- Job: a vertical post on which a sprung wheel carrier of an indoor robot slides.
- A linear ball bearing with a 12 mm bore, 57 mm long, runs on it. Measured from the post's foot, the bearing covers 4 to 87 mm over the full travel.
- The post stands between two 3 mm steel sheets whose facing surfaces are 105 mm apart. Each sheet has a 6.6 mm hole on the post's axis.
- A coil spring with a 16.4 mm bore surrounds the post above the bearing. A rubber pad, 4 mm thick with an 11 mm bore, is pressed on at its foot.
- Load: the overhung wheel puts a bending couple of up to 7 N m on the post. The sheets must be held to its ends.
- Wet floors and drifting disinfectant.
- 4,000 a year.

Bearing balls run directly on this post, so its skin must be hard and must not rust. I use hardened shaft steel, ground to 11.95 mm and hard chromed up to the bearing's 12 mm.

The length is the 105 mm between the sheets. Both ends are faced and tapped M6 in the soft core, so one screw through each sheet clamps the post without a shoulder or nut. The thread is 16 mm deep in a 20 mm hole, ample for a 16 mm screw that loses 3 mm in the sheet.

The thread leaves a 3 mm wall. Even there the section modulus is about 159 mm³, so 7 N m gives 44 MPa, far below what the steel bears. A 0.5 mm chamfer at each end leads the post into the bearing without catching its seals. Both ends are alike, so it can't be fitted upside down.

The part in CadQuery (millimetres):

```python
"""Guide post."""

import math
import cadquery as cq

BASE_Z = 85.0
BASE_T = 5.0
BASE_TOP = BASE_Z + BASE_T
GUIDE_D = 11.95
CRADLE_T = 3.0
CRADLE_H = 53.0
GUIDE_Z0, GUIDE_Z1 = BASE_Z - CRADLE_H + CRADLE_T, BASE_TOP + CRADLE_H - CRADLE_T

TAP_DEPTH, DRILL_DEPTH, POINT = 16.0, 20.0, math.tan(math.radians(31))  # M6 in both ends
length = GUIDE_Z1 - GUIDE_Z0

r, core = GUIDE_D / 2, 2.5
post = cq.Workplane("XY").circle(r).extrude(length).faces("<Z or >Z").edges().chamfer(0.5)

tapped_hole = (
    cq.Workplane("XZ")
    .polyline([
        (0, 0),
        (3, 0),
        (3, TAP_DEPTH),
        (core, TAP_DEPTH),
        (core, DRILL_DEPTH),
        (0, DRILL_DEPTH + core * POINT),
    ])
    .close()
    .revolve(360, (0, 0, 0), (0, 1, 0))
)

result = post.cut(tapped_hole).cut(tapped_hole.mirror("XY", (0, 0, length / 2)))
```
